- Connects a rod end to a load cell, in line, in a push-pull linkage.
- Distances run along the link from the rod end's pivot.
- Rod end: female M8 thread, 16 deep; end face at 36, 16 across.
- Load cell: M12 × 1.75 stud, 20 long, of which 12 is to engage; a 6 mm jam nut sits on the rest.
- The pivot sits in a lever's fork with an 18 mm gap. At full swing, the fork's cheeks still reach past the link at 41 mm.
- Load: ±4,950 N, reversing through long daily sessions.
- The joint to the rod end must not work loose.
- 300 a year.

Reversing load on a small M8 thread is the danger here. The stud is therefore tightened until the adapter's shoulder presses on the rod end with 12 kN. The rod's 4.95 kN cannot open that joint, so the thread feels little of the reversal.

Preload alone puts 12,000 / 30.2 mm² = 397 MPa in the relief groove, which calls for 42CrMo4 at 30 HRC. Stud and shoulder are cut in one chucking, so that the shoulder seats squarely.

The body is turned from 17 mm hexagon bar, which gives flats for the spanner. Its corners, 19.6 across, would not enter the fork. The first 8 mm is therefore a 14 mm round neck, followed by a cone. The M12 hole, drilled 19.25 mm deep from the other end of the 32 mm body, stops short of neck and cone and leaves them solid.

CAD program (CadQuery, mm):

```python
"""Cell adapter. Drawn against the rod end's face with 12 kN, so that the M8 thread feels little of the reversing load. Its neck passes through the fork.
z = 0 is the shoulder, 36 from the rod end's pivot; z runs toward the load cell."""

import math
import cadquery as cq

PITCH = {2.5: 0.45, 3: 0.5, 4: 0.7, 5: 0.8, 6: 1, 8: 1.25, 10: 1.5, 12: 1.75}
TAP_DRILL = {3: 2.5, 4: 3.3, 5: 4.2, 6: 5, 8: 6.8, 10: 8.5, 12: 10.2}
ADAPTER_FLATS, ADAPTER_L, ADAPTER_NECK_R, ADAPTER_NECK_L, ADAPTER_THREAD = 17, 32, 7, 8, 14
ADAPTER_STUD, ADAPTER_RELIEF_R, ADAPTER_RELIEF_W = 14, 3.1, 3
CELL_THREAD = 12


def drill_depth(size, thread):
    return thread + 3 * PITCH[size]


ADAPTER_CORNER = ADAPTER_FLATS / 2 / math.cos(math.pi / 6)
ADAPTER_SECTION = [
    (0, -ADAPTER_STUD), (4, -ADAPTER_STUD), (4, -ADAPTER_RELIEF_W), (ADAPTER_RELIEF_R, -ADAPTER_RELIEF_W), (ADAPTER_RELIEF_R, 0), (ADAPTER_NECK_R, 0),
    (ADAPTER_NECK_R, ADAPTER_NECK_L), (ADAPTER_CORNER + 0.01, ADAPTER_NECK_L + ADAPTER_CORNER - ADAPTER_NECK_R), (ADAPTER_CORNER + 0.01, ADAPTER_L), (0, ADAPTER_L)]

turned = (
    cq.Workplane("XZ")
    .polyline(ADAPTER_SECTION).close()
    .revolve(360, (0, 0), (0, 1))
    .faces("<Z").edges().chamfer(0.9)
)

adapter = (
    cq.Workplane("XY").workplane(offset=-ADAPTER_STUD)
    .polygon(6, 2 * ADAPTER_CORNER)
    .extrude(ADAPTER_STUD + ADAPTER_L)
    .intersect(turned)
    .faces(">Z").workplane(origin=(0, 0, ADAPTER_L))
    .hole(TAP_DRILL[CELL_THREAD], drill_depth(CELL_THREAD, ADAPTER_THREAD))
    .faces(">Z").workplane(origin=(0, 0, ADAPTER_L))
    .hole(CELL_THREAD, ADAPTER_THREAD)
)

result = adapter
```
